A servo motor in a sealed steel cover loses up to 150 W, and air alone doesn't carry that to the cover. Two of these parts, one on each side, take the heat across. Measured along the motor's axis from its mounting face, the round case is 100 mm in diameter from 10 to 150 mm; brake and encoder follow, 96 mm across at most, up to 235 mm. On the motor's flange stand four screw heads, 13 mm in diameter and up to 18 mm from the mounting face; their middles lie 40.7 mm from the axis, both sideways and up or down. The cover's flat inner sides lie 68 mm from the axis, and its lid is at 335 mm. Motor and parts slide in together from there, through an opening 135 mm high, so 2 mm must stay free at the cover for a soft filler of 3 W/m K. Yearly need: 240.

Heat has to enter from a cylinder and leave through a flat wall, so the part is a saddle with a blade. I mill both from one piece of aluminium plate, 6061-T6, as a joint between them would resist the heat. At 240 a year an extrusion die isn't needed.

- The saddle is 130 mm long and 66 mm wide. Its hollow has a radius of 50.05 mm, which leaves 0.05 mm for heat-conducting adhesive.
- The blade is 6 mm thick, 130 mm high and 305 mm long. It runs on past brake and encoder, so that most of the cover's side takes part. Its height passes the 135 mm opening.
- The blade's back lies 66 mm from the axis, which keeps the 2 mm for the filler. Half the heat through it costs 75 × 0.002 / (3 × 0.13 × 0.305) = 1.3 K.

The model, in build123d:

```python
"""Heat bridge. Along the motor's axis, Z: its saddle is bonded to the stator, and its blade spreads the heat over one side of the cover.

z = 0 is the part's own end, 20 from the motor's mounting face. BRIDGE_Z and BOX_END, which is that face, count from the middle of the robot's arm."""

from math import radians, sin, tan
from build123d import *

BOX_W = 140
BOX_END = 190
COVER_T = 2
MOTOR_D = 100
BRIDGE_Z, BRIDGE_W, BRIDGE_T, SADDLE_W, SADDLE_H = (210, 515), 130, 6, 66, 26  # with two heat bridges a drive sheds about 2.2 W/K: 68 K over the room at the rated torque
BOND_T, FILLER_T = 0.05, 2  # heat-conducting adhesive on the motor, and soft gap filler on the cover
UP = (Align.CENTER, Align.CENTER, Align.MIN)


def rounded_wire(points):
    """A closed wire through corners (x, y) or (x, y, radius)."""
    spots, ends = [Vector(*p[:2]) for p in points], []
    for k, corner in enumerate(spots):
        radius = points[k][2] if len(points[k]) > 2 else 0
        back, on = (spots[k - 1] - corner).normalized(), (spots[(k + 1) % len(spots)] - corner).normalized()
        half = radians(back.get_angle(on)) / 2
        crown = corner + (back + on).normalized() * (radius / sin(half) - radius) if radius else None
        ends.append((corner + back * (radius / tan(half)), crown, corner + on * (radius / tan(half))))
    edges = []
    for (start, crown, end), (after, _, _) in zip(ends, ends[1:] + ends[:1]):
        edges += [Edge.make_three_point_arc(start, crown, end)] if crown is not None else []
        edges += [Edge.make_line(end, after)] if (after - end).length > 1e-6 else []
    return Wire(edges)


def outline(*points):
    """A sketch through corners (x, y) or (x, y, radius), facing +Z."""
    area = sum(a[0] * b[1] - a[1] * b[0] for a, b in zip(points, points[1:] + points[:1]))
    return Face(rounded_wire(points if area > 0 else points[::-1]))


def rect(w, h, r=0, x=0, y=0):
    return outline((x - w / 2, y - h / 2, r), (x + w / 2, y - h / 2, r), (x + w / 2, y + h / 2, r), (x - w / 2, y + h / 2, r))


MOTOR_L = 150
BRIDGE_BACK, SADDLE_L = BOX_W / 2 - COVER_T - FILLER_T, BOX_END + MOTOR_L - BRIDGE_Z[0]

start, end = BRIDGE_Z
with BuildPart() as piece:
    extrude(rect(BRIDGE_T, BRIDGE_W, 0, BRIDGE_BACK - BRIDGE_T / 2), end - start)
    extrude(rect(SADDLE_H, SADDLE_W, 0, BRIDGE_BACK - SADDLE_H / 2), SADDLE_L)
    Cylinder(MOTOR_D / 2 + BOND_T, SADDLE_L, align=UP, mode=Mode.SUBTRACT)

result = piece.part
```
